By turning a knob, a welder raises or lowers a torch on a hand slide over 65 mm, and it must stay where it is left. This part links the knob to the slide's bronze nut. Take the underside of the slide's top cap as z = 0.

The cap is 8 mm thick and has an 8 mm bearing bush. A thrust washer 8 × 14 × 1 mm lies under it. On top come a spring washer 0.6 mm high when fitted, an M8 thin nut of 4 mm and a knob with an M8 thread 14 mm deep. The nut has an M10 thread 18 mm long, and its middle travels from z = −78 to −13. It runs in a channel of the slide's body, 19 mm wide, whose half-round lower end is at z = −87. The slide's body ends at z = −93.

The weight carried is about 70 N; allow 200 N with the guide's drag. Spatter and damp are usual. Quantity: 200 a year.

Staying put decides the thread. Standard M10 has a lead of 1.5 mm on a 9.03 mm pitch diameter, an angle of 3°, so it locks itself and moves the torch 1.5 mm a turn. Stainless 303 turns well, resists damp and runs cleanly in bronze.

The M10 thread is 78 mm long, from z = −85 to −7. At the bottom of its travel the nut overhangs the end by 2 mm and keeps 16 mm engaged. At the top it runs 3 mm over the relief and keeps 15 mm of thread engaged. The foot's chamfered edge clears the channel's round end by 1.07 mm. A thread 1 mm longer would clear it by only 0.07 mm, which a usual tolerance of ±0.3 mm on the length uses up, so the screw could scrape or bind there.

A collar of 14 × 3 mm bears on the thrust washer and takes upward loads. Downward loads hang on the thin nut above the cap. Between them a 7.96 mm journal runs in the bush.

The M8 end is 15.5 mm long, enough for the thin nut and about 11 mm of the knob. Reliefs of 7.6 and 6.2 mm let both threads run out. A centre hole in the foot steadies the slender bar in the lathe.

CAD program (CadQuery, mm):

```python
"""Lead screw, foot down. Here z = 0 lies 40 mm below the underside of the slide's cap."""

import math
import cadquery as cq

RUN = 0.04  # a running fit, off the shaft
CENTRE_DEPTH = 2
LEAD_SCREW_FOOT = -45  # 1 mm clear of the round end of the nut's channel
LEAD_SCREW = [(10, 78), (7.6, 3), (14, 3), (8 - RUN, 7.5), (6.2, 2), (8, 15.5)]  # M10, collar, journal, M8


def stepped(steps, z=0, edge=0.5):
    """Half section of a turned piece from its steps (diameter, length), with each shoulder's edge chamfered."""
    radii, corners = [0, *(d / 2 for d, _ in steps), 0], [(0, z)]
    for (d, length), before, after in zip(steps, radii, radii[2:]):
        low, high = (min(edge, 0.4 * (d / 2 - r), 0.4 * length) if d / 2 - r > 0.35 else 0 for r in (before, after))
        corners += [(d / 2 - low, z), (d / 2, z + low)] if low else [(d / 2, z)]
        z += length
        corners += [(d / 2, z - high), (d / 2 - high, z)] if high else [(d / 2, z)]
    return cq.Workplane("XZ").polyline([*corners, (0, z)]).close()


screw = stepped(LEAD_SCREW, LEAD_SCREW_FOOT, edge=0.9).revolve(360, (0, 0, 0), (0, 1, 0))

# 60 degree centre hole
centre = cq.Solid.makeCone(
    CENTRE_DEPTH * math.tan(math.radians(30)), 0, CENTRE_DEPTH, pnt=cq.Vector(0, 0, LEAD_SCREW_FOOT)
)

result = screw.cut(cq.Workplane(obj=centre))
```
